- Slide rail under a plastic conveyor belt; nine lie side by side. 108 are needed a year.
- Datum: midpoint between two M5 threads, 18 mm apart lengthwise, in the first cross tube at the infeed end.
- Five more cross tubes follow, one every 198 mm toward the delivery end. They have no threads.
- The belt's underside runs 10 mm above the tubes.
- Sprockets, 72 mm over their teeth, turn in the same lane. Their axes are 105 mm behind the datum and 1,100 mm ahead of it, 22 mm below the tubes' tops.
- Load: about 120 N of cans and belt, spread along the strip; sliding at 3.9 m/min.
- Washed daily; temperature changes of 20 K.

The strip must let a plastic belt slide without grease and survive washing. HDPE does both and is sold as strip, so the piece is only sawn, drilled, countersunk and bevelled at one end. The section is 30 x 10 mm and the length 1,105 mm, which ends 50 mm short of each sprocket axis and clears the teeth.

HDPE grows about 0.2 mm per metre and kelvin. Over the 1,050 mm ahead of the datum, 20 K makes 4 mm. The strip is therefore screwed down only at the infeed end and slides over the other tubes; about 21 mm is free before the drive sprocket's teeth. Fixed at both ends, it would bow up into the belt.

The countersinks are 13.2 mm wide, which puts an M5 head 1 mm below the surface, away from the belt. Between tubes the strip sags less than 1.1 mm, even if every span is counted alone.

The infeed end's upper edge has a bevel 3 mm deep and 10 mm long. The belt's 12.7 mm links go round the sprocket 18 to a turn, so the belt dips by up to 0.6 mm there, and further under cans; its links would catch on the upper edge of a square end. The bevel stays well clear of the screws.

CAD program (build123d, mm):

```python
"""Wear strip.

The origin is the middle of the delivery end's face; z runs toward the infeed end, x points up.
The brief's datum is at z = 1050, on the underside (x = -5).
STRIP_X0, STRIP_X1 and BED_X (last and first tube) are places along the conveyor.
"""

from build123d import *

PX = (1, 0, 0)
PY = (0, 1, 0)
PZ = (0, 0, 1)
SIDES = (-1, 1)  # toward the delivery end, toward the infeed end
CLEAR = {3: 3.4, 4: 4.5, 5: 5.5, 6: 6.6, 8: 9, 10: 11, 12: 14}
STRIP_W, STRIP_H, STRIP_X0, STRIP_X1, STRIP_SCREWS, STRIP_SINK = 30, 10, -1310, -205, 18, 13.2
BED_X = (-1250, -260)
BEVEL_H, BEVEL_L = 3, 10


def at(point, z=PZ, x=None):
    """A place: the piece's z axis along z, its x axis along x."""
    return Location(Plane(point, x or (PY if abs(z[0]) > 0.9 else PX), z))


def pierce(d, *points):
    with Locations(*points):
        Circle(d / 2, mode=Mode.SUBTRACT)


def blank(w, h, *patterns, r=0, centre=(0, 0)):
    """A rectangle with patterns of holes, each (diameter, points)."""
    with BuildSketch() as face:
        with Locations(centre):
            RectangleRounded(w, h, r) if r else Rectangle(w, h)
        for d, points in patterns:
            pierce(d, *points)
    return face.sketch


with BuildPart() as strip:  # fixed at the infeed end only, so that it can grow
    extrude(blank(STRIP_H, STRIP_W), STRIP_X1 - STRIP_X0)
    with Locations(*[at((STRIP_H / 2, 0, BED_X[1] - STRIP_X0 + s * STRIP_SCREWS / 2), PX) for s in SIDES]):
        CounterSinkHole(CLEAR[5] / 2, STRIP_SINK / 2, STRIP_H, 90)
    top, end = STRIP_H / 2, STRIP_X1 - STRIP_X0
    with BuildSketch(Plane.XZ):  # the belt's links run in over this bevel
        Polygon((top, end - BEVEL_L), (top, end), (top - BEVEL_H, end), align=None)
    extrude(amount=STRIP_W, both=True, mode=Mode.SUBTRACT)

result = strip.part
```
